An insulating holder fixes a brass brush guide in the aluminium casing of a speed generator, at up to 15 V; each unit has two, so 4,000 a year. With the casing's seat as datum, there is an 8 mm hole in a spot face 10.7 across, sunk 1 mm below the casing's skin, with a keyway 2 wide that reaches 4.9 from the centre and is 2.3 deep. The guide is 6 across and 13.8 long, with a head 7 across and 2.6 long whose top lies 6.5 above the seat; its lower end must stay bare for at least 3 mm for a soldered lead. A cap, 11 across, screws into the guide's M5 x 0.5 thread and turns 0.3 above the top, and the brush must stay lined up with the keyway.

The holder insulates, sits beside a soldered joint and takes the cap's tightening torque, so I mould it in PBT-GF30 V0 straight round the guide.

The shank is 7.8 across, which leaves 0.9 of plastic round the brass, and 3.5 long, which leaves 3.8 of the guide bare. A key 1.9 wide and 2 deep fits the casing's keyway. It sets the brush's direction and takes the torque, so the adhesive needn't. Both need a guide that can't turn in the plastic, and a round, smooth one would be held by nothing but the plastic's shrinkage. So I ask the guide's designer for a diamond knurl of 0.5 pitch along the head's 2.6 mm, 7 across over its points. The plastic fills the knurl in the mould; the bore round it is drawn plain, at 7. The cap tightens against the guide itself, so only a push on the cap drives the guide inward, and the plastic under the guide's head takes that.

The head is 10.5 across, to drop into the spot face. The mould parts 1.6 above the shoulder, which is 0.6 above the casing's skin, so the gate's mark can't foul the spot face. Above that line the head has 1 degree of draft, and it steps in to 9.8 for the last 0.4 under the cap.

The part in CadQuery (millimetres):

```python
"""Tacho brush holder. Z points outward; z = 0 is the holder's top, 6.5 above the casing's seat."""

import math
import cadquery as cq

LEAD_IN = 0.3
MOULDED_GAP = 0.2  # on the diameter, where a moulded piece goes into metal
KEY_PLAY = 0.1
TACHO_HOLDER_D, TACHO_HOLDER_R, HOLDER_NECK_D, HOLDER_NECK_L = 10.5, 22, 9.8, 0.4
HOLDER_PARTING_H = 1.6  # the tacho holder's mould parts so far above its shoulder, which lifts the gate out of the spot face
HOLDER_SEAT_R, HOLDER_HOLE, HOLDER_SHANK_L = 15.5, 8, 3.5
HOLDER_KEY_W, HOLDER_KEY_REACH, HOLDER_KEY_L = 2, 4.9, 2  # the keyway's width and its reach from the centre, and the key's depth
GUIDE_D = 6
GUIDE_HEAD_D = 7  # over the points of its diamond knurl, which the plastic fills; the bore is drawn plain
GUIDE_HEAD_L = 2.6
DRAFT = 1

HOLDER_KEY_CENTRE = HOLDER_KEY_REACH - HOLDER_KEY_W / 2


def drafted(d, height):
    return d - 2 * height * math.tan(math.radians(DRAFT))


TACHO_HEAD_H = TACHO_HOLDER_R - HOLDER_SEAT_R
TACHO_PARTING = HOLDER_PARTING_H - TACHO_HEAD_H
head = [(TACHO_HOLDER_D, -TACHO_HEAD_H), (TACHO_HOLDER_D, TACHO_PARTING), (drafted(TACHO_HOLDER_D, -TACHO_PARTING), -HOLDER_NECK_L),
                                         (HOLDER_NECK_D, -HOLDER_NECK_L), (HOLDER_NECK_D, 0)]

shoulder = -TACHO_HEAD_H
foot, shank = shoulder - HOLDER_SHANK_L, HOLDER_HOLE - MOULDED_GAP
outline = [(0, foot), (shank, foot), (shank, shoulder), *head, (0, 0)]

key = (
    cq.Workplane("XY", origin=(HOLDER_KEY_CENTRE / 2, 0, shoulder))
    .slot2D(HOLDER_KEY_CENTRE + HOLDER_KEY_W - KEY_PLAY, HOLDER_KEY_W - KEY_PLAY)
    .extrude(-HOLDER_KEY_L)
)

holder = (
    cq.Workplane("XZ")
    .polyline([(d / 2, z) for d, z in outline])
    .close()
    .revolve(360, (0, 0, 0), (0, 1, 0))
    .faces("<Z")
    .edges()
    .chamfer(LEAD_IN)
    .union(key)
    .faces(">Z")
    .workplane(origin=(0, 0, 0))
    .cboreHole(GUIDE_D, GUIDE_HEAD_D, GUIDE_HEAD_L)
)

result = holder
```
